The lower half of an outdoor mains power supply (3,000 a year; rain, 1 m drops) meets, measured from the seam's centre with y rearward and z up, a lid rim of 268 x 100 mm, R9 and 6 mm thick, whose 4 x 4 mm sponge lies flush on a 259 x 91 mm loop and wants 20 to 30% squeeze. Lid knuckles of 4.5 mm radius, 20.4 mm over each pair, turn on 3 x 26 mm pins at x ±85, y 55, z 0; 20.4 mm wide hooks at x ±85 pull up at z -6 between y -55 and -47.5, with a 1.1 mm bead behind and the latch's back at y -57.5, and each pin or hook pulls 45 N. A 2 mm plate sits at z -35 on 3.5 x 13 mm screws at x ±104, y ±31, cord grips need 22.2 mm holes in both ends at z -25, and a wire seal passes x -65, y -53.5.

The base needs toughness, insulation and many attachment points, so it is moulded in flame-retardant PC-ABS with 3 mm walls and 1 degree of draft.

The flange is cored from below, leaving a 3 mm web and a 2.5 mm skirt. The hook bears under this skirt and its bead snaps up behind it. A catch between two 3 mm cheeks gives the hook a second bearing and stops the latch's back.

A tongue 3.2 mm wide and 1.3 mm high presses the sponge by 33% when the rims touch, and by less with play in the latches. Raised lips on the ends, 0.4 mm clear of the lid's rim, guide it and shield the seam.

The floor bosses are 12 mm high because the screws reach 11 mm below the plate. Slides core the 2.95 mm hinge holes, which grip the pins' knurled ends. The cord holes are drilled square to the drafted walls.

CAD program (FreeCAD, mm):

```python
"""Base."""

import FreeCAD as App
import Part
from FreeCAD import Vector
from math import cos, radians, sin, tan

BODY_L, BODY_W, CORNER, EDGE_R, ROOT_R = 256, 88, 3, 1.8, 1
BASE_H, LID_H = 50, 20
WALL, DRAFT, RIB_DRAFT = 3, 1, 0.6
FLANGE, FLANGE_H = 6, 6
RIM_Y = BODY_W / 2 + FLANGE
SKIRT = 2.5  # the base's flange is cored from below
LIP_L, LIP_GAP = 84, 0.4
SEAL_AT = 1.5
TONGUE_W = 3.2
TONGUE_H = 1.3
EYE_X, EYE_W, EYE_T, EYE_HOLE = -65, 7, 3, 2
BOSS_X, BOSS_Y, BOSS_D, BOSS_H, BOSS_HOLE = 104, 31, 7, 12, 2.8
LATCH_X = 85
LATCH_T = 4  # between the cheeks, where a finger's 50 N against the stop bends it most
PIVOT_Y = -54.5
LATCH_FACE = -61.5
CHEEK_T, CHEEK_GAP, CHEEK_DROP, CHEEK_R = 3, 21, 12, 4
CHEEK_X = (CHEEK_GAP + CHEEK_T) / 2
LATCH_BACK = LATCH_FACE + LATCH_T - PIVOT_Y
HINGE_Y = 55
HINGE_R = 4.5
PIN_FIT = 2.95
GRIP_Z = 25
GRIP_HOLE = 22.2
GRIP_X = BODY_L / 2 - (BASE_H - GRIP_Z) * tan(radians(DRAFT))
PLATE_Z = WALL + BOSS_H
SIDES = (-1, 1)


def lean(height, draft=DRAFT):
    """How far a drafted wall leans in over a height."""
    return height * tan(radians(draft))


def level(shape, z):
    """Selects the edges at a height, within the tub's plan."""
    centres = [(edge, edge.CenterOfMass) for edge in shape.Edges]
    return [
        edge for edge, c in centres
        if abs(c.x) < BODY_L / 2 and abs(c.y) < BODY_W / 2 and abs(c.z - z) < 0.01
    ]


def outline(grow):
    """The box's plan at the seam, grown on all sides: length, width and corner radius."""
    return BODY_L + 2 * grow, BODY_W + 2 * grow, max(CORNER + grow, 2)


def rectangle(length, width, radius, z=0):
    """A centred rectangular wire, with round corners if the radius is not 0."""
    x, y, r = length / 2 - radius, width / 2 - radius, radius
    if not r:
        return Part.makePolygon([
            Vector(-x, -y, z), Vector(x, -y, z), Vector(x, y, z), Vector(-x, y, z), Vector(-x, -y, z),
        ])
    up = Vector(0, 0, 1)
    return Part.Wire([
        Part.makeLine(Vector(-x, -y - r, z), Vector(x, -y - r, z)),
        Part.makeCircle(r, Vector(x, -y, z), up, 270, 360),
        Part.makeLine(Vector(x + r, -y, z), Vector(x + r, y, z)),
        Part.makeCircle(r, Vector(x, y, z), up, 0, 90),
        Part.makeLine(Vector(x, y + r, z), Vector(-x, y + r, z)),
        Part.makeCircle(r, Vector(-x, y, z), up, 90, 180),
        Part.makeLine(Vector(-x - r, y, z), Vector(-x - r, -y, z)),
        Part.makeCircle(r, Vector(-x, -y, z), up, 180, 270),
    ])


def drafted(length, width, radius, height):
    """A block that narrows away from z = 0, upwards or, with a negative height, downwards."""
    inset = lean(abs(height))
    end = rectangle(length - 2 * inset, width - 2 * inset, radius - inset if radius else 0, height)
    return Part.makeLoft([rectangle(length, width, radius), end], True, True)


def across(corners, x, length):
    """A prism along x, from its corners in y and z."""
    points = [Vector(x, y, z) for y, z in corners]
    return Part.Face(Part.makePolygon(points + points[:1])).extrude(Vector(length, 0, 0))


def fin(corners, rounded=None, eye=None):
    """A plate across x, drafted both ways from the seam; rounded: (corner, radius); eye: y of a round knuckle."""
    side = across(corners, -CHEEK_T, 2 * CHEEK_T)
    if rounded:
        corner, radius = rounded
        middle = Vector(0, corner[0], corner[1])
        side = side.makeFillet(
            radius, [edge for edge in side.Edges if edge.CenterOfMass.isEqual(middle, 0.01)]
        )
    if eye:
        side = side.fuse(
            Part.makeCylinder(HINGE_R, 2 * CHEEK_T, Vector(-CHEEK_T, eye, 0), Vector(1, 0, 0))
        )
    half, tip = CHEEK_T / 2, CHEEK_T / 2 - lean(LID_H, RIB_DRAFT)
    profile = [
        (half, 0), (tip, LID_H), (-tip, LID_H), (-half, 0), (-tip, -LID_H), (tip, -LID_H), (half, 0),
    ]
    wedge = Part.Face(Part.makePolygon([Vector(x, -BODY_W, z) for x, z in profile]))
    return side.common(wedge.extrude(Vector(0, 2 * BODY_W, 0)))


def seal_eye():
    """One of the two eyes that take a wire seal, above the seam."""
    hole = Part.makeCylinder(EYE_HOLE / 2, EYE_T, Vector(EYE_X, -RIM_Y - EYE_W / 2, 0))
    return drafted(EYE_W, 10, 2, EYE_T).translated(Vector(EYE_X, -RIM_Y - 2, 0)).cut(hole)


def stations(*offsets):
    """Places beside both latches or hinges."""
    return [Vector(s * LATCH_X + dx, 0, 0) for s in SIDES for dx in offsets]


root = BODY_W / 2 - WALL / 2
lip_x = BODY_L / 2 + FLANGE + LIP_GAP

# flange, with a raised lip on each end, cored from below
part = drafted(*outline(FLANGE), -FLANGE_H)
part = part.fuse(drafted(2 * (lip_x + SKIRT), LIP_L, 0, -FLANGE_H))
for s in SIDES:
    lip = drafted(SKIRT, LIP_L, 0, FLANGE_H)
    part = part.fuse(lip.translated(Vector(s * (lip_x + SKIRT / 2), 0, 0)))
below = Vector(0, 0, -FLANGE_H)
part = part.cut(drafted(*outline(FLANGE - SKIRT), FLANGE_H - WALL).translated(below))
part = part.cut(
    drafted(2 * lip_x, LIP_L - 2 * SKIRT, 0, FLANGE_H - WALL).translated(below)
)

# tub
part = part.fuse(drafted(*outline(0), -BASE_H)).removeSplitter()
part = part.makeFillet(ROOT_R, level(part, -WALL))
part = part.makeFillet(EDGE_R, level(part, -BASE_H))

# latch cheeks, and between them the catch that the hook bears on
toe = (LATCH_FACE + lean(CHEEK_DROP), -CHEEK_DROP)
cheek = fin([(LATCH_FACE, 0), toe, (-root, -CHEEK_DROP), (-root, 0)], rounded=(toe, CHEEK_R))
knuckle = fin([(root, 0), (root, -CHEEK_DROP), (HINGE_Y, -HINGE_R + 0.5), (HINGE_Y, 0)], eye=HINGE_Y)
for place in stations(-CHEEK_X, CHEEK_X):
    part = part.fuse(cheek.translated(place)).fuse(knuckle.translated(place))
front = PIVOT_Y + LATCH_BACK
catch = [
    (front, 0), (front + 0.1, 2 - FLANGE_H), (PIVOT_Y - 0.5, -FLANGE_H), (PIVOT_Y + 1, -FLANGE_H),
    (PIVOT_Y + 1.1, -WALL), (1 - RIM_Y, -WALL), (1 - RIM_Y, 0),
]
for place in stations(-CHEEK_X):
    part = part.fuse(across(catch, place.x, 2 * CHEEK_X))
part = part.fuse(seal_eye().mirror(Vector(0, 0, 0), Vector(0, 0, 1)))

# sealing tongue
rise = Vector(0, 0, TONGUE_H)
tongue = Part.Face(rectangle(*outline(SEAL_AT + TONGUE_W / 2))).extrude(rise)
tongue = tongue.cut(Part.Face(rectangle(*outline(SEAL_AT - TONGUE_W / 2))).extrude(rise))
part = part.fuse(tongue).removeSplitter()

# room and floor bosses
part = part.cut(drafted(*outline(-WALL), WALL - BASE_H))
for x in (-BOSS_X, BOSS_X):
    for y in (-BOSS_Y, BOSS_Y):
        part = part.fuse(
            Part.makeCone(BOSS_D / 2 + lean(BOSS_H), BOSS_D / 2, BOSS_H, Vector(x, y, WALL - BASE_H))
        )
part = part.removeSplitter()
part = part.makeFillet(ROOT_R, level(part, WALL - BASE_H))
for x in (-BOSS_X, BOSS_X):
    for y in (-BOSS_Y, BOSS_Y):
        bore = Part.makeCone(
            BOSS_HOLE / 2 - lean(BOSS_H, RIB_DRAFT),
            BOSS_HOLE / 2,
            BOSS_H + 0.5,
            Vector(x, y, PLATE_Z - BASE_H - BOSS_H - 0.5),
        )
        part = part.cut(bore)

# the hinge pins' holes are cored
for place in stations(-1.5 * CHEEK_X):
    part = part.cut(
        Part.makeCylinder(PIN_FIT / 2, 3 * CHEEK_X, Vector(place.x, HINGE_Y, 0), Vector(1, 0, 0))
    )
for s in SIDES:
    # square to the end wall, pointing out
    out = Vector(s * cos(radians(DRAFT)), 0, -sin(radians(DRAFT)))
    start = Vector(s * GRIP_X, 0, GRIP_Z - BASE_H) - out * (1.5 * WALL)
    part = part.cut(Part.makeCylinder(GRIP_HOLE / 2, 3 * WALL, start, out))

result = part
Part.show(result)
```
